A stabilised camera mount of about 0.3 kg hangs from an aircraft on four rubber balls. The part to design is the fixed one above the balls.

Datum: the mount's upright axis; y runs fore and aft.

- Above: two rail clamps with flat undersides and M3 threads at x ±24, y ±14 mm. Their jaws hang down from x ±30.5 mm outward.
- Below: four balls at x ±20, y ±28 mm. Each snaps into a 7 mm hole in a 1.5 mm panel.
- Through the middle: the mount's housing, 34 x 46 mm with its corners cut off by 9 mm. It rises past this part and must float 2 mm in any level direction.
- The shop routs sheet and stocks no carbon sheet.
- 200 a year.

The balls' grooves settle the thickness at 1.5 mm, and 0.3 kg asks for no more. Phenolic laminate can be routed to any outline without tooling, which suits 200 a year.

Because the housing rises through it, the plate becomes a frame. The opening is 38 x 50 mm with its corners cut by 10 mm, so it follows the housing with 2 mm to spare on every side.

Outside it is 60 x 72 mm. The width stops 0.5 mm short of the clamps' jaws on each side. That leaves 11 mm wide sides for the four 3.2 mm screw holes, with 3.4 mm between each hole and the opening. The ball holes lie towards the corners, where the cut-off corners of the opening leave the most material.

The model, in CadQuery:

```python
"""Gimbal hanger plate."""

import cadquery as cq

CORNERS = ((1, 1), (-1, 1), (-1, -1), (1, -1))
CLEAR = {2: 2.2, 3: 3.2}  # close clearance holes
RAIL_X = 34
SLIDER_SCREW_X, SLIDER_SCREW_Y = 10, 14
THIN_T = 1.5
DAMPER_HOLE = 7
GIMBAL_PLATE = (60, 72)
GIMBAL_DAMPERS = [(sx * 20, sy * 28) for sx, sy in CORNERS]
CASE = (34, 46, 19.5)
CASE_CHAMFER = 9


def octagon(width, length, corner, radius):
    return (
        cq.Workplane("XY")
        .rect(width, length)
        .extrude(THIN_T)
        .edges("|Z")
        .chamfer(corner)
        .edges("|Z")
        .fillet(radius)
    )


def quartered(x, y):
    return [(sx * x, sy * y) for sx, sy in CORNERS]


SLIDER_HOLES = quartered(RAIL_X - SLIDER_SCREW_X, SLIDER_SCREW_Y)


def gimbal_plate(opening):
    return (
        octagon(*GIMBAL_PLATE, 5, 4)
        .cut(opening)
        .faces(">Z")
        .workplane(origin=(0, 0, 0))
        .pushPoints(GIMBAL_DAMPERS)
        .hole(DAMPER_HOLE)
    )


plate = (
    gimbal_plate(octagon(CASE[0] + 4, CASE[1] + 4, CASE_CHAMFER + 1, 3))
    .faces(">Z")
    .workplane(origin=(0, 0, 0))
    .pushPoints(SLIDER_HOLES)
    .hole(CLEAR[3])
)

result = plate
```
